At the tip of a robot's boom, a toothed belt turns the gripper. This part takes the belt's pull and carries the gripper. Heights are measured down from the underside of the bearing it hangs from.

- Bearing: inner ring bore 90, through holes for twelve M8 on a 112 circle; the ring's face reaches radius 71.
- Belt: 14M profile, 37 wide, at 32 to 69. The driving pulley has 29 teeth, and the ratio is 1:1.
- The belt already lies in the boom as a closed loop when bearing and pulley are lowered into it from above.
- Gripper side: ISO 9409-1-80-6-M8 face at 88.
- Below the belt, a sleeve with an oil seal outside it must fit round the part; the seal runs on 110.
- Torque 400 N m, 800 peak; load 50 kg.
- Every kilogram here loads the whole arm. 150 a year.

Weight at the tip decides for aluminium, and 7075-T6 is strong enough for teeth and threads. The blank is turned from bar, and the 29 grooves are then milled.

The belt's loop settles the shape. Whatever goes in first must pass through it, so the lower end is a plain 100 mm hub, and only the upper side has a flange, 140 across. The second flange comes on afterwards, over the hub. The teeth are 39 wide, which gives the belt 1 mm on each side.

The upper flange is 31 thick, because it also fills the height up to the bearing. An 89.96 pilot centres it there, and twelve M8 threads 16 deep hold it. The lower face has six M8 threads 18 deep, a dowel hole and a 50 mm centring bore. That bore runs right through and saves weight. At the peak the belt pulls 800 / 0.0646 = 12.4 kN.

The model, in CadQuery:

```python
"""Tip pulley, the way up it is fitted. z = 0 is the top of the boom; the bearing's underside, from which the brief measures, lies at z = -43."""

import math
import cadquery as cq

PITCH = {8: 1.25}
SLIP = 0.04


def polar(radius, angle):
    return radius * math.cos(math.radians(angle)), radius * math.sin(math.radians(angle))


def drilled(d, depth, tap=0, thread=0):
    """What a drill or tap takes away."""
    r = d / 2
    mouth = [(tap / 2, 1), (tap / 2, -thread), (r, -thread)] if tap else [(r, 1)]
    profile = [(0, 1), *mouth, (r, -depth), (0, -depth - 0.6 * r)]
    return cq.Workplane("XZ").polyline(profile).close().revolve(360, (0, 0, 0), (0, 1, 0)).val()


def tapped(m, thread):
    pitch = PITCH[m]
    return drilled(round(m - pitch + 0.01, 1), thread + 3 * pitch, m, thread)


def placed(places, tool):
    """The tool at each of the workplane's points."""
    return places.eachpoint(lambda at: tool.moved(at), useLocalCoordinates=True)


DOWEL_D, DOWEL_LONG, DOWEL_FIT = 8, 24, 0.03  # a pin's hole is reamed so much under size to hold it

BOOM_THICK = 127
BELT_PITCH = 14
PULLEY_TEETH = 29
BELT_LOW = -112
BELT_WIDE = 37
PULLEY_R = PULLEY_TEETH * BELT_PITCH / math.tau
GROOVE_D, TOOTH_EDGE, PULLEY_RIM = 9, 1.6, PULLEY_R - 1.4  # ISO 13050, 14M: a round groove 6.1 deep that opens through the rounded tips
TIP_PLATE = 18
TIP_BEARING_BORE, TIP_BEARING_WIDE = 90, 25  # RU148, crossed roller
TIP_BEARING_LOW = -TIP_PLATE - TIP_BEARING_WIDE
TIP_INNER_CIRCLE = 112
PULLEY_FLANGE = 70
HUB_LOW = -BOOM_THICK - 4
CHANGER_CIRCLE = 80
CHANGER_PILOT = 50
TIP_HUB_D = 100
TEETH_LOW, TEETH_HIGH = BELT_LOW - 1, BELT_LOW + BELT_WIDE + 1
TIP_PILOT = TIP_BEARING_BORE / 2 - SLIP / 2
TIP_TURN = 90 - 180 / PULLEY_TEETH


def pulley_outline(plane, turn):
    centres = PULLEY_RIM - TOOTH_EDGE
    aside = 2 * math.degrees(math.asin((GROOVE_D / 2 + TOOTH_EDGE) / 2 / centres))
    outline = plane
    for k in range(PULLEY_TEETH):
        angle = turn + 360 * k / PULLEY_TEETH
        groove, tips = cq.Vector(*polar(centres, angle)), []
        for side in (-1, 1):
            centre = cq.Vector(*polar(centres, angle + side * aside))
            out, inward = centre.normalized(), (groove - centre).normalized()
            tips.append([centre + way * TOOTH_EDGE for way in (out, (out + inward).normalized(), inward)])
        before, after = tips
        start = before[0]
        outline = outline.lineTo(start.x, start.y) if k else outline.moveTo(start.x, start.y)
        outline = (
            outline.threePointArc(before[1], before[2])
            .threePointArc(cq.Vector(*polar(centres - GROOVE_D / 2, angle)), after[2])
            .threePointArc(after[1], after[0])
        )
    return outline.close()


hub = cq.Workplane("XY", origin=(0, 0, HUB_LOW)).circle(TIP_HUB_D / 2).extrude(TEETH_LOW - HUB_LOW)
teeth = pulley_outline(cq.Workplane("XY", origin=(0, 0, TEETH_LOW)), TIP_TURN).extrude(TEETH_HIGH - TEETH_LOW)
pilot = cq.Workplane("XY", origin=(0, 0, TIP_BEARING_LOW)).circle(TIP_PILOT).extrude(6)

pulley = (
    cq.Workplane("XY", origin=(0, 0, TEETH_HIGH))
    .circle(PULLEY_FLANGE)
    .extrude(TIP_BEARING_LOW - TEETH_HIGH)
    .faces(">Z")
    .edges()
    .chamfer(0.6)
    .union(pilot)
    .union(teeth)
    .union(hub)
    .faces(">Z")
    .workplane(origin=(0, 0, 0))
    .hole(CHANGER_PILOT)
    .faces("<Z or >Z")
    .edges()
    .chamfer(1)
)

bearing_face = cq.Workplane("XY", origin=(0, 0, TIP_BEARING_LOW))
changer_face = cq.Workplane(cq.Plane((0, 0, HUB_LOW), (1, 0, 0), (0, 0, -1)))  # the tip pulley's face is ISO 9409-1-80-6-M8

bearing_screws = placed(bearing_face.polarArray(TIP_INNER_CIRCLE / 2, 0, 360, 12), tapped(8, 16))
changer_screws = placed(changer_face.polarArray(CHANGER_CIRCLE / 2, 0, 360, 6), tapped(8, 18))
changer_dowel = placed(
    changer_face.pushPoints([polar(CHANGER_CIRCLE / 2, -30)]),
    drilled(DOWEL_D - DOWEL_FIT, DOWEL_LONG / 2 + 2),
)

result = pulley.cut(bearing_screws).cut(changer_screws).cut(changer_dowel)
```
